- Joins a palletizing robot's boom to its lift guides and screw.
- Datum: middle of the lower edge, seen from the boom; x right, y up.
- Behind: four guide blocks centred at x ±115, y 60 and 318, each with M10 threads 72 mm apart across and 52 mm up. A nut bracket covers y 280 to 330, with M8 threads at x ±35, y 292 and 318.
- In front: the boom's flat root plate, with M12 screws at (±185, 251), (±185, 346), (185, 99) and (-115, 30) and 10 mm dowels at (±185, 300). A boss on it, 140 x 45 mm, stands 2 mm proud at y 142.5.
- Below: two stop pads with M8 screws at x ±62 and ±138.
- At the bottom of travel a cable loop stands left of x -188, up to y 209. At the top, a plate hangs at y 405.
- Load: 1.6 kN down, 1.4 kN m tilting.
- 20 a year.

Four guide blocks bolt to one face and the boom to the other. If either face is warped, the blocks bind, so flatness decides the process. The plate is S235, cut by laser from levelled stock, ground on both sides from 20 to 19 mm, then drilled, tapped and reamed.

It measures 424 x 375 mm, wide enough for the boom screws at ±185 mm. The block and bracket screws go in from the front, and their heads sink into counterbores so that the root plate lies flat. The boom's M12 screws find threads in the plate itself. Its two dowels are pressed in and fix the boom's position.

A 300 x 150 mm window between the upper and lower blocks saves weight and takes in the root plate's boss. The lower left corner is cut back to x -178 for a height of 220 mm, which clears the cable loop by 10 mm. Four M8 threads in the lower edge, at half thickness, hold the stop pads.

The part in build123d (millimetres):

```python
"""Carriage plate."""

from types import SimpleNamespace as Sizes
from build123d import *

CLEAR = {4: 4.5, 5: 5.5, 6: 6.6, 8: 9, 10: 11, 12: 13.5}
COUNTERBORE = {5: 10, 6: 11, 8: 15, 10: 18, 12: 20}
PRESS = 0.02


def grid(xs, ys):
    return [(x, y) for x in xs for y in ys]


def pair(half, middle=0):
    return (middle - half, middle + half)


def shifted(spots, dx, dy=0):
    return [(x + dx, y + dy) for x, y in spots]


buffer_spots = grid([-165], pair(100))
lift_block = Sizes(w=90, body=60, length=97, top=42, under=6, flange=16, spots=grid(pair(36), pair(26)), screw=10, tap=16)
lift_rail_y = 115
carriage_w = 424
carriage_h = 375
carriage_t = 19
buffer_pad = Sizes(l=82, w=96, t=10, spots=grid([-carriage_t / 2], pair(38)))  # under the carriage
nut_bracket = Sizes(w=90, back=36, h=50, up=280, spots=grid(pair(35), (12, 38)))
relief_y, relief_h = 178, 220  # the lower left corner is cut back: at the bottom of travel the cable loop stands there
lift_block_ups = (60, 318)  # above the carriage's lower edge
block_screw_spots = [s for y, z in grid(pair(lift_rail_y), lift_block_ups) for s in shifted(lift_block.spots, y, z)]
root_screw_y = 185
root_spots = grid(pair(root_screw_y), (251, 346)) + [(root_screw_y, 99), (-lift_rail_y, 30)]  # the last sits under the boom, clear of the cut-back
root_dowel_spots = grid(pair(root_screw_y), [300])
WAYS = {"+z": (0, 0, 1), "-z": (0, 0, -1), "+x": (1, 0, 0), "-x": (-1, 0, 0), "+y": (0, 1, 0), "-y": (0, -1, 0)}
ACROSS = {"+z": "+x", "-z": "+x", "+x": "+y", "-x": "-y", "+y": "-x", "-y": "+x"}
CUT = Mode.SUBTRACT


def at(x=0, y=0, z=0, way="+z", turn=0):
    """A place whose z points that way; on the plate's edges its y points along +z, toward the boom."""
    return Plane((x, y, z), WAYS[ACROSS[way]], WAYS[way]).location * Rot(0, 0, turn)


def holes(spots, d, depth, face=None):
    """Holes from a face inward; without a face, through a plate of that depth."""
    with Locations(face or at(z=depth)), Locations(*spots):
        Cylinder(d / 2, depth, align=(Align.CENTER, Align.CENTER, Align.MAX), mode=CUT)


def counterbores(spots, screw, depth, face=None):
    holes(spots, CLEAR[screw], depth, face)
    holes(spots, COUNTERBORE[screw], screw + 0.5, face or at(z=depth))


def carriage_blank(t, window, window_up, dowel_hole):
    with BuildSketch(mode=Mode.PRIVATE) as outline:
        with Locations((0, carriage_h / 2)):
            RectangleRounded(carriage_w, carriage_h, 4)
        with Locations((0, window_up)):
            RectangleRounded(*window, 25, mode=CUT)  # saves weight
        with Locations((-carriage_w / 2, 0)):
            RectangleRounded(carriage_w - 2 * relief_y, 2 * relief_h, 10, mode=CUT)
    extrude(outline.sketch, t)
    holes(root_dowel_spots, dowel_hole, t)


with BuildPart() as plate:
    carriage_blank(carriage_t, (300, 150), carriage_h / 2, 10 - PRESS)
    counterbores(block_screw_spots, lift_block.screw, carriage_t)
    counterbores(shifted(nut_bracket.spots, 0, nut_bracket.up), 8, carriage_t)
    holes(root_spots, 12, carriage_t)
    holes([(y + v, -u) for _, y in buffer_spots for u, v in buffer_pad.spots], 8, 18, at(way="-y"))

result = plate.part
```
